Top plate of a steering fork that carries two wheels and turns 38° each way.
- Datum: steering axis, x forward, y left.
- Above: a steering pin with a 24.9 mm spigot and a 32 mm shoulder.
- Below: two upright 6 mm side plates, centred on y = ±27, from x = −34 to 90.
- Also below: a 35 mm square bar across the fork, centred on x = 108, its top 0.5 mm under the plate.
- On top: a steel stop block, 12 mm thick, lying 52 to 98 mm from the axis along a line 22° to the left.
- A downward-looking proximity sensor is fixed on the vehicle, 104 mm from the axis and 67° right of straight ahead. It must switch on when the fork is 20° to the right, and stay on beyond.
- The tyres' inner faces are at y = ±99.
- Load: up to about 1,300 N down, and a 300 N pull from the handle.
- 250 a year.

The plate joins pin, sides and stop block, all by welding, so it is S235, laser-cut, 8 mm thick. A 25.1 mm hole centres the pin's spigot, and the pin's shoulder stands on the top face.

The sensor fixes the width. At 20° of turn it stands 67 − 20 = 47° from the fork's heading, so the edge must lie at 104 × sin 47° = 76 mm. Turned further, the plate stays under the sensor. The edge is straight there, and the plate is 152 mm wide, which leaves 23 mm to each tyre.

The plate reaches x = 108, so the stop block stands wholly on it. Toward the tail it narrows to 84 mm. It is symmetrical, so it can't be welded in the wrong way up.

The part in build123d (millimetres):

```python
"""Fork top. The origin is on the steering axis at the floor, 200 below the plate's top face."""

from build123d import *

Z = Vector(0, 0, 1)
FORK_TOP = 200
FORK_TOP_T = 8
FORK_EDGE = 76  # half the width of the fork's top, whose edge the proximity sensor reads
BAR_X = 108
UP = (Align.CENTER, Align.CENTER, Align.MIN)


def at(point, direction=Z, x=None):
    """The place at point whose z axis has that direction."""
    return Plane(origin=Vector(point), x_dir=x, z_dir=Vector(direction)).location


def outline(corners, plane=Plane.XY):
    """A closed sketch through corners (u, v) or (u, v, radius)."""
    with BuildSketch(plane) as sketch:
        Polygon(*[tuple(c)[:2] for c in corners], align=None)
        for corner in corners:
            if isinstance(corner, tuple) and len(corner) == 3:
                fillet(sketch.vertices().sort_by_distance((*corner[:2], 0))[0], corner[2])
    return sketch.sketch


def peg(d, length, points, direction=Z, mode=Mode.ADD):
    with Locations(*[at(p, direction) for p in points]):
        Cylinder(d / 2, length, align=UP, mode=mode)


def holes(d, depth, points, direction=-Z):
    peg(d, depth, points, direction, Mode.SUBTRACT)


with BuildPart() as top:
    extrude(outline([(-40, -42, 10), (20, -FORK_EDGE, 20), (BAR_X, -FORK_EDGE, 20), (BAR_X, FORK_EDGE, 20), (20, FORK_EDGE, 20), (-40, 42, 10)],
                    Plane.XY.offset(FORK_TOP)), -FORK_TOP_T)
    holes(25.1, FORK_TOP_T, [(0, 0, FORK_TOP)])

result = top.part
```
